This is the bed of a servo clamp on a robot's gripper. Positions are across from its centre line, and along from a line 10 mm off its mid-length, toward the motor. Two size 35 rails, 450 mm long, stand at ±110 mm across, with their middles at 82 mm along. A box beam that carries the fixed jaws, 512 mm across and 140 mm wide, is centred at −258 mm. A 90 mm square motor drives a screw 32 mm above the bed; its 104 mm wide bracket plate starts at 270 mm and reaches down through the bed. From below, two wall edges, 20 mm thick and centred at ±160 mm, carry it from −290 to 265 mm; each takes six M10 screws, 75 mm apart from −150 to 225 mm. The drive screw's bearing block, which takes the force of the grip, stands on the bed with two M10 screws, at ±33 mm across and 190.5 mm along. The slide's four stop pins have M8 studs and stand at ±84 mm across, −122 and 282 mm along. A 12 mm sheath with air lines comes up through the bed into the middle of the beam. The jaws grip with 4,500 N, 6,700 at peak, 475 mm above the bed. Every kilogram counts against the robot's payload. There are two in each gripper, so 600 a year.

Gripping tries to bend the bed open between beam and rails. The lever to its middle is 485 mm, so 4,500 N gives 2.2 kN m. At the weakest line, where four 8 mm threads cross the 360 mm width, a 20 mm plate sees about 100 MPa, and 149 MPa at peak. Aluminium 6061-T6 carries that even without help from the walls below, and weighs a third of steel.

The outline follows what stands on it. It is 524 mm wide under the beam and 360 mm under the rails. A notch of 108 mm at the other end lets the bracket plate through; the motor, whose lower side lies 13 mm below the bed's surface, needs it too.

The plate is laser-cut from 25 mm stock, milled to 20 mm on both faces, then drilled and tapped in a jig. The milling is for the rails: rolled plate may be bowed by a millimetre over this length, and their seats must be level within 0.05 mm, or the slide binds. The edges of the four walls' two pairs must be milled too, each pair in one plane and after welding, since their screws pull the bed down onto them and would bend it again. The rails are screwed into it from above; the beam and the motor bracket are screwed on from below, so no heads lie in the slide's way. Four more threads hold the slide's stop pins.

CAD program (CadQuery, mm):

```python
"""Slide plate: x runs across, y along toward the motor, z up from its underside. Its neighbours' heights count from its top, at z = 20."""

import cadquery as cq


def grid(xs, ys):
    return [(x, y) for x in xs for y in ys]


def symmetric(half):
    return [*half, *((-x, y) for x, y in half[::-1])]


CLEAR = {3: 3.2, 4: 4.5, 5: 5.5, 6: 6.6, 8: 9, 10: 11, 12: 13.5, 16: 17.5, 20: 22, 24: 25}  # ISO 273

THICK, THIN = 20, 12  # the two plate thicknesses that most of the gripper is cut from
WALL_AT = 150
RAIL_LENGTH, RAIL_PITCH, CARRIAGE_LENGTH = 450, 80, 112
RAIL_OUT, RAIL_MIDDLE, CARRIAGES_AT, CLAMP_TRAVEL, STOP_PIN_D = 110, 82, (2, 118), (-100, 60), 16  # the slide opens by the first value of CLAMP_TRAVEL, and closes by its second
STOP_PIN_REACH = (CARRIAGE_LENGTH + STOP_PIN_D) / 2
MOTOR_AT = 282
THRUST_BLOCK = (87, 58, 37)
THRUST_AT = 73
GUSSET_OUT = 40
BEAM_AT = -258
AIR_WAY = 22

SLIDE_PLATE = symmetric([(54, MOTOR_AT - THIN - 0.5), (54, 310), (180, 310), (180, -185), (262, -185), (262, -330)])
WALL_HOLES = grid((-WALL_AT - THICK / 2, WALL_AT + THICK / 2), range(-150, 226, 75))
BEAM_HOLES = grid((-220, -110, -40, 40, 110, 220), (BEAM_AT - 48, BEAM_AT + 48))
GUSSET_HOLES = grid((-GUSSET_OUT - THIN / 2, GUSSET_OUT + THIN / 2), (230, 256))
STOP_PIN_HOLES = grid((-84, 84), (CARRIAGES_AT[0] - STOP_PIN_REACH - CLAMP_TRAVEL[1], CARRIAGES_AT[1] + STOP_PIN_REACH - CLAMP_TRAVEL[0]))
RAIL_HOLES = grid((-RAIL_OUT, RAIL_OUT), [RAIL_MIDDLE + y for y in range(25 - RAIL_LENGTH // 2, RAIL_LENGTH // 2, RAIL_PITCH)])
THRUST_HOLES = grid((-33, 33), [MOTOR_AT - THRUST_AT - THRUST_BLOCK[2] / 2])

radius = 1.5

result = (
    cq.Workplane("XY")
    .polyline(SLIDE_PLATE)
    .close()
    .extrude(THICK)
    .edges("|Z")
    .fillet(radius)
    .faces(">Z")
    .workplane(origin=(0, 0, THICK))
    .tag("top")
    .pushPoints(WALL_HOLES)
    .hole(CLEAR[10])
    .workplaneFromTagged("top")
    .pushPoints(BEAM_HOLES)
    .hole(CLEAR[8])
    .workplaneFromTagged("top")
    .pushPoints(GUSSET_HOLES)
    .hole(CLEAR[6])
    .workplaneFromTagged("top")
    .pushPoints(STOP_PIN_HOLES + RAIL_HOLES)
    .hole(8)
    .workplaneFromTagged("top")
    .pushPoints(THRUST_HOLES)
    .hole(10)
    .workplaneFromTagged("top")
    .pushPoints([(0, BEAM_AT)])
    .hole(AIR_WAY)
)
```
